Inside a fuse link, a 0.2 mm release wire has to be anchored and connected to the lower contact blade, which is 6 mm thick with fully rounded edges; the wire runs upwards, 7 mm in front of the blade's front edge, and pulls with 3.1 N. Measured up from the inner face of the lower end plate, a fill plug below the wire reaches 2.05 mm and the main strips on the blade's flats start at 6.5 mm, so this part must lie between them. It carries well under 1 A in service and a brief surge when the link blows, sits in quartz sand, is welded to both neighbours, and is needed 200,000 times a year.

The wire stands off the blade, so something stiff has to bridge 7 mm and still offer flat faces for welding. A U-shaped strap of 0.5 mm brass does it, stamped and bent in a progressive die.

Its legs are 6 mm apart inside and straddle the blade. They are 15.9 mm long, which takes them past the rounded edge and 6 mm onto the flats for spot welds. The front face just touches the side of the wire.

A height of 3.5 mm leaves 0.4 mm to the fill plug and about 0.5 mm to the strips. The wire pulls about 10 mm ahead of the flats, so the moment is 31 N·mm. Two legs standing on edge take that at about 15 MPa. The inside bend radius is one sheet thickness, 0.5 mm.

The part in FreeCAD (millimetres):

```python
"""Connection plate. Straddles the lower blade; the wire is welded to its front, y = 0.

Its lower edge is z = 0, which lies 2.45 mm above the inner face of the lower end plate.
"""

import FreeCAD as App
import Part
from FreeCAD import Vector

BLADE_W = 25
BLADE_T = 6
BLADE_Y = 3
PORT_Y = -16.5
EDGE_Y = (BLADE_W - BLADE_T) / 2  # from the blade's middle to the centre of a round edge
WIRE_D = 0.2
STRAP_T, STRAP_H, STRAP_R, STRAP_LAP = 0.5, 3.5, 0.5, 6  # the connection plate
STRAP_L = BLADE_Y - EDGE_Y + STRAP_LAP - PORT_Y - WIRE_D / 2


def rounded_block(width, y, radius):
    """Block from y towards +y, with its two upright edges at y rounded."""
    block = Part.makeBox(width, STRAP_L, STRAP_H, Vector(-width / 2, y, 0))
    edges = [
        e for e in block.Edges
        if abs(e.CenterOfMass.z - STRAP_H / 2) < 1e-6 and abs(e.CenterOfMass.y - y) < 1e-6
    ]
    return block.makeFillet(radius, edges)


outer = rounded_block(BLADE_T + 2 * STRAP_T, 0, STRAP_R + STRAP_T)
inner = rounded_block(BLADE_T, STRAP_T, STRAP_R)  # runs out past the open end
strap = outer.cut(inner)

result = strap
Part.show(result)
```
